Design the pinion for the servo motor that tilts a robot's wrist. The motor shaft is 14 mm across and 13.5 mm long from its 20 mm shoulder, with a 5 mm key and an M4 thread in its end. The pinion drives a wheel of 80 teeth, module 1.5, whose axis is 84 mm away and whose teeth lie from 4 to 14 mm beyond the shaft's shoulder. Motor and pinion go in together through a 60 mm hole. Torque peaks at 9 N m, speed at 4,400 rpm, in both directions and in oil. The yearly need is 1,500.

At 84 mm from an 80-tooth wheel of module 1.5, the pinion has 32 teeth. Over the tips it measures 51 mm, so it passes the 60 mm hole already mounted on its motor.

The peak of 9 N m is 375 N at the pitch circle, on a face 10 mm wide. Strength is no problem, but at 4,400 rpm wear is, so the gear is 16MnCr5: turned, broached, hobbed and case-hardened, with the bore ground afterwards.

A 26 mm hub, 4 mm long, stands between the shaft's shoulder and the teeth and puts them level with the wheel. Bore and keyway run the pinion's full 14 mm. The far face is flat and stands 0.5 mm beyond the shaft's end, so a washer and the M4 screw clamp the pinion against the shoulder.

The part in CadQuery (millimetres):

```python
"""Pinion 5. z runs along the motor's shaft, away from the motor: the shaft's shoulder lies at z = 71, its end at 84.5 and the pinion's far face at 85."""

import cadquery as cq
from math import acos, cos, degrees, pi, radians, sin, tan

LEAD_IN = 0.5
m, teeth, width = 1.5, 32, 10
THINNING = 0.02  # of each tooth, in modules
GEAR_Z = 75
SHAFT_END_Z = 85
seat, shaft = 14, 14


def polar(r, angle):
    return r * cos(radians(angle)), r * sin(radians(angle))


def half_tooth(m, teeth, r, thin=THINNING):
    """Half the angle, in degrees, that a 20 degree involute tooth takes at radius r."""
    pressure = radians(20)
    at = acos(min(m * teeth / 2 * cos(pressure) / r, 1))
    return degrees((pi / 2 - thin) / teeth + tan(pressure) - pressure - tan(at) + at)


tip_d = m * (teeth + 2)
hub_z = SHAFT_END_Z - seat
hub_r, tip_r, bore_r = 26 / 2, tip_d / 2, shaft / 2

# A body turned from bar about z, with a lead-in on each edge
gear = (
    cq.Workplane("XZ")
    .polyline([
        (hub_r - LEAD_IN, hub_z),
        (hub_r, hub_z + LEAD_IN),
        (hub_r, GEAR_Z),
        (tip_r - LEAD_IN, GEAR_Z),
        (tip_r, GEAR_Z + LEAD_IN),
        (tip_r, SHAFT_END_Z - LEAD_IN),
        (tip_r - LEAD_IN, SHAFT_END_Z),
        (bore_r + LEAD_IN, SHAFT_END_Z),
        (bore_r, SHAFT_END_Z - LEAD_IN),
        (bore_r, hub_z + LEAD_IN),
        (bore_r + LEAD_IN, hub_z),
    ])
    .close()
    .revolve(360, (0, 0, 0), (0, 1, 0))
)

# DIN 6885, on the +x side of a bore along z
keyway = (
    cq.Workplane("XY", origin=(0, 0, hub_z))
    .box(bore_r + 2.3, 5, SHAFT_END_Z - hub_z, centered=(False, True, False))
)
gear = gear.cut(keyway)

# Spur teeth from GEAR_Z upward, with a tooth on +x
tip = tip_d / 2 + 0.1
root = tip_d / 2 - 2.25 * m
foot = max(root, m * teeth / 2 * cos(radians(20)))
middle = (foot + tip) / 2
foot_a, middle_a, tip_a = (180 / teeth - half_tooth(m, teeth, r) for r in (foot, middle, tip))

gap = (
    cq.Workplane("XY", origin=(0, 0, GEAR_Z - 0.01))
    .moveTo(*polar(root, -foot_a))
    .lineTo(*polar(foot, -foot_a))
    .threePointArc(polar(middle, -middle_a), polar(tip, -tip_a))
    .lineTo(*polar(tip + 0.3, -tip_a))
    .lineTo(*polar(tip + 0.3, tip_a))
    .lineTo(*polar(tip, tip_a))
    .threePointArc(polar(middle, middle_a), polar(foot, foot_a))
    .lineTo(*polar(root, foot_a))
    .close()
    .extrude(width + 0.02)
    .val()
)
gaps = (
    cq.Workplane("XY")
    .polarArray(0, 180 / teeth, 360, teeth)
    .eachpoint(lambda loc: gap.moved(loc))
)

result = gear.cut(gaps)
```
